Please design the diagonal that steadies a drum strut against the end of the vehicle's frame. Its inner end meets the level underside of a 6 mm aluminium angle, on a face 96 mm across the vehicle and 64 mm along it. The datum is the middle of the joint there, centred across the face and 16 mm from its edge toward the vehicle's middle.

The strut is a 38 mm square aluminium tube that slopes at 48 degrees to the ground, falling outward. The brace meets the strut's lower, inner face at a point 378 mm outboard of the datum and 145 mm below it. Both lie in one upright plane across the vehicle.

When the laden vehicle lands on one drum, the brace is pulled with 7.4 kN. Rolling sideways at peak torque pushes it with 2 kN. It gets splashed with slurry and stones. We build forty a year.

The two joints set a line that falls at 21 degrees, 404 mm long between the faces. The load runs along it, so a plain tube will do: 25 mm square with a 3 mm wall, in 6061-T6 to weld to its neighbours. A square tube lies flat-sided between the two faces and needs no saddle.

Pull governs. 7,400 N on 256 mm² is 29 MPa, well under what welded 6061 carries. Under the 2 kN push buckling is no concern: its elastic limit is about 90 kN, so the tube would yield first.

The ends meet their faces at 21 and 27 degrees, which makes very long mitres. They are past our saw's range, so we mill them. The sharp tips are cut off, leaving edges of about 1 and 2 mm that will not burn away under the torch. The inner joint is still about 70 mm long, which fits on the 96 mm angle and gives plenty of weld.

The part in CadQuery (millimetres):

```python
"""Strut brace. From the datum, x runs down along the brace, y points up square to it, and z lies along the vehicle."""

from math import cos, radians, sin, tan
import cadquery as cq

SCREW_X = 723
FLIGHT_R = 318
RAIL_H = 76
WALL = 3
RAIL_Z = 660
STRUT = 38
STRUT_ANGLE = 48
BRACE, BRACE_ANGLE, BRACE_X = 25, 21, 182
PLATE_T = 6
BRACE_TAILS = (30, 21)
BELLY_Z = RAIL_Z - RAIL_H / 2

# distance from the strut's centre line to the brace's datum, square to the strut
strut_offset = (SCREW_X - BRACE_X) * sin(radians(STRUT_ANGLE)) - (BELLY_Z - PLATE_T - FLIGHT_R) * cos(radians(STRUT_ANGLE))
BRACE_L = (strut_offset - STRUT / 2) / sin(radians(STRUT_ANGLE - BRACE_ANGLE))

meet = radians(STRUT_ANGLE - BRACE_ANGLE)
top_run = BRACE / tan(radians(BRACE_ANGLE))
end_run = BRACE / tan(meet)

# side view between the two mitres, taller than the tube
mitres = (
    cq.Workplane("XY")
    .polyline([(-top_run, -BRACE), (BRACE_L + end_run, -BRACE), (BRACE_L - end_run, BRACE), (top_run, BRACE)])
    .close()
    .extrude(BRACE, both=True)
)

brace = (
    cq.Workplane("YZ", origin=(-BRACE_TAILS[0], 0, 0))
    .rect(BRACE, BRACE)
    .extrude(BRACE_L + sum(BRACE_TAILS))
    .edges("|X")
    .fillet(3)
    .faces("<X")
    .workplane(centerOption="CenterOfBoundBox")
    .rect(BRACE - 2 * WALL, BRACE - 2 * WALL)
    .cutThruAll()
    .intersect(mitres)
)

result = brace
```
